- Needed: 40 a year, one per drone.
- It stands across the nose, carries the front end of the battery floor and stops two packs from sliding forward.
- Datum: middle of the fuselage, z up from the shell's crease; mm.
- Shell here: 102 half width at the crease, 82 deep, 2.2 thick, narrowing forward.
- Battery floor, 6 thick, underside at z −28: joins at y ±40.
- Side rails for the packs, 4 thick, centred at y ±77, z −6.
- A shelf for two 40 g receivers starts here and runs forward: 108 wide, 3 thick, underside at z 5.
- Longerons 18 × 10 pass at y ±57, z −72.7.
- Packs: 3.9 kg together, 64 high, standing on the floor. They lift out upward. At 3.8 g this frame takes 73 N from them.

Loads are small and the joints are many, so I use 4 mm plywood cut by laser, where every mortise comes out in the same cut and locates its neighbour for bonding.

The outline follows the inside of the shell at the frame's narrower, forward face, so it slides in without bevelling. The top stops at z 18. That is 40 mm above the battery floor, enough to stop the packs, and it leaves them free to lift out.

The floor enters by two 30 mm tenons, each carrying about 37 N at 3.8 g. The rails have 12 mm tenons, and the shelf's whole rear edge is let in. All these holes have 0.1 mm for glue. A window between z −58 and −34 opens the lower part; 6 mm of wood stays between it and the floor's tenons. The longerons pass through holes below it.

The model, in build123d:

```python
"""Nose frame, drawn flat: x runs to port, y is the brief's z, up from the crease, and the thickness runs forward from the rear face on z = 0."""

import math
from bisect import bisect
from build123d import *

SIDES = {1: "port", -1: "starboard"}
GLUE = 0.1
CLEAR = {2.2: 2.5, 2.9: 3.2, 3: 3.4, 4: 4.5, 5: 5.5, 6: 6.6}  # clearance holes
PILOT = {2.2: 1.7, 2.9: 2}  # for tapping screws
CHINE_Z, HULL_WALL = 328, 2.2
HULL = [(-315, 110, 85, 86, 0.8), (-250, 125, 86, 86, 0.8), (-165, 140, 97, 86, 0.8), (0, 150, 122, 86, 0.75),
        (120, 150, 133, 86, 0.7), (280, 150, 138, 86, 0.62), (420, 150, 156, 86, 0.56), (570, 144, 166, 86, 0.54),
        (700, 126, 149, 86, 0.54), (800, 102, 114, 82, 0.54), (870, 77, 79, 69, 0.54), (930, 48, 43, 43, 0.54),
        (970, 23, 19, 19, 0.54), (995, 3, 2.5, 2.5, 0.54)]
TAIL_X = HULL[0][0]
BELLY_Z = CHINE_Z - HULL[3][3]
TUMBLEHOME, FLARE, FLAT_BOTTOM, BILGE = 0.74, 0.8, 0.58, 0.85  # shares of the half width, and the bilge's fullness
FRAMES = {"firewall": (TAIL_X, 9, None, None), "rear wing": (-162, 6, 84.5, None), "front wing": (140, 6, 83.5, None),
          "leg": (395, 6, 76, 90), "battery": (598, 4, 18, -34), "nose": (796, 4, 18, -34)}
FRAME_BAND = 18
FRAME_SILL = -58
LEG_SILL = -36  # the leg frame's sill is the beam between the front legs and the shell
FRAME_REAR = sum(FRAMES["rear wing"][:2])
LONGERON_Y, LONGERON_W, LONGERON_H = 57, 18, 10
BACKING_HALF = 60
BACKING_T = 6
LONGERON_Z = BELLY_Z + HULL_WALL + BACKING_T + GLUE  # they lie on the legs' backing plates
FLOOR_T = 3
CRADLE_X, CRADLE_Z, CRADLE_T = (sum(FRAMES["battery"][:2]), FRAMES["nose"][0]), 300, 6
TENON_Y = 40
TENON_W = 30
STOP_Y = 77
STOP_Z = 322
STOP_T = 4
STOP_TENON = 12
SHELF_Z, SHELF_SIZE = 333, (72, 108)
RAIL_Y = 60
RAIL_TOP = 404
RAIL_W = 12
RAIL_H = 12
WAY_Z = 396.5
ROOT_PLUG = (40, 21, 24)
ROOT_PLAY = 0.3
ROOT_SCREWS = [(-15, -17), (15, -17)]
BULKHEAD_WAYS = [(121, 334), (-121, 334)]  # y, z of grommets, which are filled with sealant
COAX_Z = 255
COAX_WAY_D = 8
HOSE_Z = 390
HOSE_Y = 41.5
HOSE_HOLE = 7.5
FILTER_PAD = 5  # between the rear frame and the filter's foot
PACK = (sum(CRADLE_X) / 2, 36, 190, 72, 64)
PACK_Z = CRADLE_Z + CRADLE_T
PACK_PLUG, PACK_POLES = (20, 42, 22), {1: 52, -1: 32}  # width, height and length of each half; its poles over the pack's floor
UNITS = {"Ignition unit": (-244, -22, 70, 40, 22), "Rectifier": (-244, 22, 70, 40, 24), "Fuel filter": (FRAME_REAR + FILTER_PAD, 0, 16, 36, 18),
         "Servo regulator": (275, 76, 60, 36, 18), "Main fuse": (451, -36, 68, 36, 22), "Contactor": (451, 36, 68, 40, 22),
         "Radio": (556, 0, 52, 84, 22)}
ENGINE_Z, ENGINE_BOLTS = 357, [(y, z) for y in (-40, 40) for z in (-35, 35)]
FIREWALL_WAYS = [(-47, 0), (47, 0), (8, 41)]
GROMMET_D = 16
THROTTLE_AT = (-44, -22, 62)  # the lever's hub on the engine
BRACKET_T = 3
BRACKET_TENON = (-35, -17)
TRUNK_Y = 30
SERVO_LUG_Y = (13, 15)


def through(rows, x):
    """The row at x on smooth curves through the given rows, which never overshoot them."""
    rates = [[(v - u) / (b[0] - a[0]) for u, v in zip(a, b)] for a, b in zip(rows, rows[1:])]
    ways = [rates[0], *([2 * p * q / (p + q) if p * q > 0 else 0 for p, q in zip(a, b)] for a, b in zip(rates, rates[1:])), rates[-1]]
    k = min(max(bisect([r[0] for r in rows], x) - 1, 0), len(rows) - 2)
    h = rows[k + 1][0] - rows[k][0]
    t = (x - rows[k][0]) / h
    return [(1 + 2 * t) * (1 - t) ** 2 * a + t * (1 - t) ** 2 * h * p + t * t * (3 - 2 * t) * b + t * t * (t - 1) * h * q
            for a, b, p, q in zip(rows[k], rows[k + 1], ways[k], ways[k + 1])]


def row_at(rows, x, wall=0.0, sizes=3):
    """The row at x, less a wall that is measured square to the surface."""
    a, row, b = (through(rows, x + dx) for dx in (-0.5, 0, 0.5))
    return [x, *(row[i] - wall * math.hypot(1, b[i] - a[i]) for i in range(1, sizes + 1)), *row[sizes + 1:]]


def curve(*points):
    return Edge.make_line(*points) if len(points) == 2 else Edge.make_bezier(*points)


def quarter(half, high, full, shoulder=1.0, flat=0.0):
    """Bezier points of a section's quarter, from the crease to the crown or to the edge of a flat."""
    return [(half, 0), (half * (1 - full * (1 - shoulder)), high * full), (half * (flat + full * (shoulder - flat)), high), (half * flat, high)]


def hull_quarter(x, side, wall=0.0):
    _, half, high, deep, full = row_at(HULL, x, wall)
    bilge = BILGE + 0.005 * wall  # keeps the wall from swelling in the corner
    return quarter(half, high, full, TUMBLEHOME) if side > 0 else quarter(half, -deep, bilge, FLARE, FLAT_BOTTOM)


def holes(d, points):
    """Round holes in the sketch that is being drawn."""
    with Locations(*points):
        Circle(d / 2, mode=Mode.SUBTRACT)


def window(middle, size, radius):
    with Locations(middle):
        RectangleRounded(*size, radius, mode=Mode.SUBTRACT)


def frame_outline(x, wall):
    """The fuselage's section inside that wall, drawn flat with the crease on the x axis."""
    top, bottom = hull_quarter(x, 1, wall), hull_quarter(x, -1, wall)
    left = lambda points: [(-y, z) for y, z in points]
    return Face(Wire([curve(*top), curve(*left(top)[::-1]), curve(*left(bottom)), curve(left(bottom)[-1], bottom[-1]), curve(*bottom[::-1])]))


BRACKET_Y, PACK_PLUG_Z = THROTTLE_AT[1] + SERVO_LUG_Y[1] + BRACKET_T, sum(PACK_POLES.values()) / 2


def frame_screws(name):
    """Holes that are drilled in a wing frame: for the fuel filter, or for the root sockets."""
    if name == "rear wing":
        return CLEAR[3], [(y, HOSE_Z - CHINE_Z) for _, y in unit_screws("Fuel filter")]
    return PILOT[2.9], [p for side in SIDES for p in shifted((side * TRUNK_Y, WAY_Z - CHINE_Z), ROOT_SCREWS)]


def bracket_mortise():
    """In the firewall; its round ends lie beyond the tenon, and fill with glue."""
    (low, high), wide = BRACKET_TENON, BRACKET_T + GLUE
    with BuildSketch() as mortise:
        with Locations((BRACKET_Y - BRACKET_T / 2, ENGINE_Z - CHINE_Z + THROTTLE_AT[2] + (low + high) / 2)):
            SlotCenterToCenter(high - low, wide, 90)
    return mortise.sketch


def unit_screws(name):
    """Two tapped holes under each box, about its middle."""
    length, width = UNITS[name][2:4]
    return [(side * (length / 2 - 8), 0) if length > width else (0, side * (width / 2 - 8)) for side in SIDES]


def shifted(middle, points):
    return [(middle[0] + x, middle[1] + y) for x, y in points]


name = "nose"

x, thick, top, opening = FRAMES[name]
sill = LEG_SILL if name == "leg" else FRAME_SILL
narrow = min(x, x + thick, key=lambda at: sum(through(HULL, at)[1:4]))
with BuildSketch() as inside:
    if opening:
        add(frame_outline(narrow, HULL_WALL + FRAME_BAND))
        with Locations((0, (opening + sill) / 2)):
            Rectangle(400, opening - sill, mode=Mode.INTERSECT)
with BuildPart() as plate:
    with BuildSketch():
        add(frame_outline(narrow, HULL_WALL + GLUE / 2))
        if opening:
            add(inside.sketch, mode=Mode.SUBTRACT)
        if top:
            split(bisect_by=Plane.XZ.offset(-top), keep=Keep.TOP)
            with Locations(*[(side * LONGERON_Y, LONGERON_Z + LONGERON_H / 2 - CHINE_Z) for side in SIDES]):
                Rectangle(LONGERON_W + GLUE, LONGERON_H + GLUE, mode=Mode.SUBTRACT)
        else:
            holes(CLEAR[5], [(y, ENGINE_Z - CHINE_Z + z) for y, z in ENGINE_BOLTS])
            holes(GROMMET_D, [(y, ENGINE_Z - CHINE_Z + z) for y, z in FIREWALL_WAYS])
            add(bracket_mortise(), mode=Mode.SUBTRACT)
        if name in ("rear wing", "leg"):
            with Locations((0, LONGERON_Z - CHINE_Z)):
                Rectangle(2 * BACKING_HALF + GLUE, 20, align=(Align.CENTER, Align.MAX), mode=Mode.SUBTRACT)
        if name == "leg":
            window((0, COAX_Z - COAX_WAY_D / 2 - CHINE_Z), (COAX_WAY_D, 2 * COAX_WAY_D), 3)
        if name == "battery":
            for side in SIDES:
                window((side * PACK[1], PACK_Z + PACK_PLUG_Z - CHINE_Z), [size + 4 for size in PACK_PLUG[:2]], 4)
        if "wing" in name:
            holes(GROMMET_D, [(y, z - CHINE_Z) for y, z in BULKHEAD_WAYS])
            holes(*frame_screws(name))
            with Locations(*[(side * RAIL_Y, RAIL_TOP - RAIL_H / 2 - CHINE_Z) for side in SIDES]):
                Rectangle(RAIL_W + GLUE, RAIL_H + GLUE, mode=Mode.SUBTRACT)
        if name == "rear wing":
            holes(HOSE_HOLE, [(HOSE_Y, HOSE_Z - CHINE_Z)])
        if name == "front wing":
            for side in SIDES:
                window((side * TRUNK_Y, WAY_Z - CHINE_Z), [size + 2 * ROOT_PLAY for size in ROOT_PLUG[:2]], 3)
        if name in ("battery", "nose"):
            mortises = [((side * y, z), size) for side in SIDES for y, z, size in ((TENON_Y, CRADLE_Z + CRADLE_T / 2, (TENON_W, CRADLE_T)),
                                                                                   (STOP_Y, STOP_Z, (STOP_T, STOP_TENON)))]
            for (y, z), (width, height) in mortises + [((0, SHELF_Z + FLOOR_T / 2), (SHELF_SIZE[1], FLOOR_T))] * (name == "nose"):
                with Locations((y, z - CHINE_Z)):
                    Rectangle(width + GLUE, height + GLUE, mode=Mode.SUBTRACT)
    extrude(amount=thick)

result = plate.part
```
